The drum of a tube cutter is two steel discs held apart by three rods, with a belt pulley ring beside the front disc. This part is one of the two plain rods; the third takes the clamp's force.

- From the rear disc's inner face, the ring begins at 248 mm and the front disc at 260 mm.
- Both discs are 6 mm thick, the ring 12 mm. All have 10 mm reamed holes for the rod, 155 mm from the drum's axis.
- M6 x 16 countersunk screws enter from the discs' outer faces and lie flush. They must clamp disc and ring tight.
- The drive puts 31 N m into the ring, and at worst all of it passes to the rear disc through the three rods.
- Next to the rods, moving parts inside the drum come to 144 mm from its axis.

The rods must set the discs' distance and line up three reamed holes, so each is turned with a shoulder and a spigot at both ends.

The share of torque is 31 / 0.155 / 3 = 67 N. Racking over 248 mm, that bends a 16 mm rod with 8.3 N m, or 21 MPa, so aluminium 6061-T6 is ample and keeps the drum light. At 16 mm the rod stays 3 mm clear of the moving parts.

Spigots are 9.96 mm across. The rear one is 2.5 mm long. The front one is 14.5 mm, to pass through the ring and enter the disc by the same 2.5 mm. Both stop short of the countersink, so the screw pulls on the disc and not on the rod.

Each end is tapped M6, 18 mm deep, behind an 8.5 mm coned mouth that clears the screw's head. About 11 mm of thread engages.

The part in CadQuery (millimetres):

```python
"""Cam tie."""

import cadquery as cq

TAP_DRILL = {3: 2.5, 4: 3.3, 5: 4.2, 6: 5.0, 8: 6.8}
RUN_OUT = 3  # a blind hole is drilled so much deeper than its thread
LEAD_IN = 0.5
CAM_X = 130
TIE_D = 16
SPIGOT_D, SPIGOT_PLAY, SPIGOT_LENGTH, TIE_THREAD, TIE_MOUTH = 10, 0.04, 2.5, 18, 8.5  # a screw's head stays 1 clear of the tie, so it clamps thin plate too
RING_WIDTH = 12
RING_X = CAM_X - RING_WIDTH


def half_section(points):
    """The profile of a round piece: radius, height."""
    return cq.Workplane("XZ").polyline(points).close()


CAM_TIE = (CAM_X + RING_X, RING_WIDTH + SPIGOT_LENGTH)


def tie(length, front_spigot):
    spigot, start, end = (SPIGOT_D - SPIGOT_PLAY) / 2, -SPIGOT_LENGTH, length + front_spigot
    rear = [(0, start), (spigot - LEAD_IN, start), (spigot, start + LEAD_IN), (spigot, 0), (TIE_D / 2, 0)]
    front = [(TIE_D / 2, length), (spigot, length), (spigot, end - LEAD_IN), (spigot - LEAD_IN, end), (0, end)]
    part = half_section(rear + front).revolve(360, (0, 0), (0, 1))
    for face in (">Z", "<Z"):
        part = part.faces(face).workplane().hole(TAP_DRILL[6], TIE_THREAD + RUN_OUT)
        part = part.faces(face).workplane().cskHole(6, TIE_MOUTH, 90, TIE_THREAD)  # clears the screw's head
    return part


result = tie(*CAM_TIE)
```
